**Spine between a drone's two battery packs; it hangs landing gear and payload from the deck.**
- Datum: y to the rear from body centre, z up from the front arms' axis, mm.
- Packs: inner faces at x ±3.5.
- Bay roof bears on it at z −17, with the deck above: M3 at y −94, −50, 29, 93.
- Bay floor at z −91: M3 for the nose at y −90, leg beam −32 and 4, payload pylons 16 and 62, bay tail 190.
- Bay's front wall at y −102.
- Door: its stop lands on the spine at y 200.5. An M3 thumb screw at z −54 is undone at every pack change.
- Loads: a hard landing on one foot puts up to 770 N on either leg-beam screw; the payload adds 98 N.
- Mass matters. 100 a year.

Only 7 mm is free between the packs, so this is a flat plate: 6 mm 6061-T6, with 0.5 mm clear on each side. It is routed in outline, and its edge threads are tapped in jigs.

A solid plate 74 mm high would carry far more than needed, so it becomes a truss. The top and bottom chords are 10 mm deep, because the screw holes go in 8.3 mm. Upright posts 5 mm wide stand over both leg-beam screws and lead the landing force straight up: 770 / (5 × 6) = 26 MPa. Diagonals between the posts take the shear.

The last 16.5 mm at the rear stays solid for the door screw. That thread is used at every pack change and would wear in bare aluminium, so its hole is cut for a stainless wire insert. The insert's 3.65 mm hole leaves 1.2 mm of metal on each side.

The model, in CadQuery:

```python
"""Keel."""

import math
import cadquery as cq

LEG_Y = -14
PLATE, GAP = 2, 26
DECK_TOP = GAP / 2 + PLATE
STACK_YS = (-50, 29)
KEEL_T, KEEL_CHORD, KEEL_WEB, KEEL_BAYS = 6, 7, 5, 3
KEEL_SCREWS = (-94, *STACK_YS, 93)
BAY_LOW = -93
BAY_WALL = 2
BAY_FRONT = -104
BAY_REAR = 200.5
SHELF_SCREW_Y = -90
TAIL_SCREW_Y = 190
DOOR_SCREW_Z = -54
KEEL_INSERT = (3.65, 7.5)
BEAM_SCREWS = (LEG_Y - 18, LEG_Y + 18)
PYLON_YS = (16, 62)
PITCH = {2.5: 0.45, 3: 0.5, 4: 0.7}


def bore(body, face, points, d, depth):
    return body.copyWorkplane(cq.Workplane(face)).pushPoints(points).hole(d, depth)


def tapped(body, face, points, d, depth):
    """A blind thread, with its core hole three pitches deeper."""
    body = bore(body, face, points, d, depth)
    return bore(body, face, points, d - PITCH[d], depth + 3 * PITCH[d])


def window(points, r):
    return (
        cq.Workplane("YZ", origin=(-KEEL_T / 2, 0, 0))
        .polyline(points)
        .close()
        .extrude(KEEL_T)
        .edges("|X")
        .fillet(r)
    )


KEEL_FRONT, KEEL_TOP, KEEL_LOW = BAY_FRONT + BAY_WALL + 0.5, -DECK_TOP - BAY_WALL, BAY_LOW + BAY_WALL
KEEL_SCREWS_LOW = (SHELF_SCREW_Y, *BEAM_SCREWS, *PYLON_YS, TAIL_SCREW_Y)

top, low = KEEL_TOP - KEEL_CHORD - 3, KEEL_LOW + KEEL_CHORD + 3
pitch = (BAY_REAR - 14 - BEAM_SCREWS[1]) / KEEL_BAYS
posts = [KEEL_FRONT + 3.5, BEAM_SCREWS[0], *(BEAM_SCREWS[1] + k * pitch for k in range(KEEL_BAYS + 1))]  # one stands over each screw of the leg beam

keel = (
    cq.Workplane("XY", origin=(0, KEEL_FRONT, KEEL_LOW))
    .box(KEEL_T, BAY_REAR - KEEL_FRONT, KEEL_TOP - KEEL_LOW, centered=(True, False, False))
    .edges("|X")
    .fillet(2)
)
for k, (front, rear) in enumerate(zip(posts, posts[1:])):  # a truss: two windows a bay, with a diagonal between them
    a, b = front + KEEL_WEB / 2, rear - KEEL_WEB / 2
    up, down = (top, low) if k % 2 else (low, top)
    lean = math.copysign(KEEL_WEB * 0.65, up - down)
    keel = keel.cut(window([(a, up - lean), (a, down), (b - KEEL_WEB * 0.75, down)], 4.5))
    keel = keel.cut(window([(a + KEEL_WEB * 0.75, up), (b, up), (b, down + lean)], 4.5))

# local x runs along the keel on both long edges
top_face = cq.Plane(origin=(0, 0, KEEL_TOP), xDir=(0, 1, 0), normal=(0, 0, 1))
low_face = cq.Plane(origin=(0, 0, KEEL_LOW), xDir=(0, 1, 0), normal=(0, 0, -1))
keel = tapped(keel, top_face, [(y, 0) for y in KEEL_SCREWS], 3, 6.8)
keel = tapped(keel, low_face, [(y, 0) for y in KEEL_SCREWS_LOW], 3, 6.8)

# thread for the wire insert
rear_face = cq.Plane(origin=(0, BAY_REAR, DOOR_SCREW_Z), xDir=(1, 0, 0), normal=(0, 1, 0))
keel = bore(keel, rear_face, [(0, 0)], KEEL_INSERT[0], 9)
keel = bore(keel, rear_face, [(0, 0)], KEEL_INSERT[0] - PITCH[3], 10.5)

result = keel
```
